Each drive wheel of an indoor robot slides up and down on two vertical posts between two steel plates. This part ends the travel softly at both plates.

- The post is 12 mm in diameter and passes through the part.
- In mid-travel, 14 mm lie between each plate and the face that comes towards it. The wheel needs 10 mm of free travel each way.
- At the top, the face is the steel rim of a bush, 17.4 to 20.2 mm across. At the bottom, it is a flat aluminium face with a 14 mm hole.
- At the top a coil spring with an inside diameter of 23.5 mm surrounds the part.
- Worst load: 197 N on one post, when the drive wheels alone carry the robot.
- One design for both ends, 1,600 a year.

The gap and the travel settle the thickness: 14 - 10 = 4 mm. That is a sheet size, so the ring is laser cut from nitrile rubber sheet and needs no mould. Natural rubber swells and softens in mineral oil and grease, and the ring sits round the lubricated post and meets the end of the greased bush. Nitrile rubber withstands both.

The bore is 12.4 mm, which leaves 0.2 mm all round the post, so the ring never drags on the ground surface that the bush runs on. The outside is 21 mm. It covers the whole rim of the bush and stays 1.25 mm clear of the spring's coils. A ring no wider than the 17.4 mm inside of that rim would miss the steel.

At 197 N the rim presses with 197 / 82 mm² = 2.4 MPa, which happens only when the castors hang free. Both faces are flat and alike, so the same ring can be bonded to either plate, either way up.

The model, in build123d:

```python
"""Stop ring."""

from build123d import *

UP = (0, 0, 1)
LOW = (Align.CENTER, Align.CENTER, Align.MIN)
STOP_T = 4  # nitrile rubber sheet, which withstands the grease of post and bush
STOP_D = 21
POST_D = 12


def holes(d, points, way, depth):
    add([Solid.make_cylinder(d / 2, depth, Plane(p, z_dir=way)) for p in points], mode=Mode.SUBTRACT)


bore = POST_D + 0.4
d = STOP_D
length = STOP_T
edge = 0

with BuildPart() as part:
    Cylinder(d / 2, length, align=LOW)
    if edge:
        chamfer(part.edges().filter_by(GeomType.CIRCLE), edge)
    holes(bore, [(0, 0, 0)], UP, length)

result = part.part
```
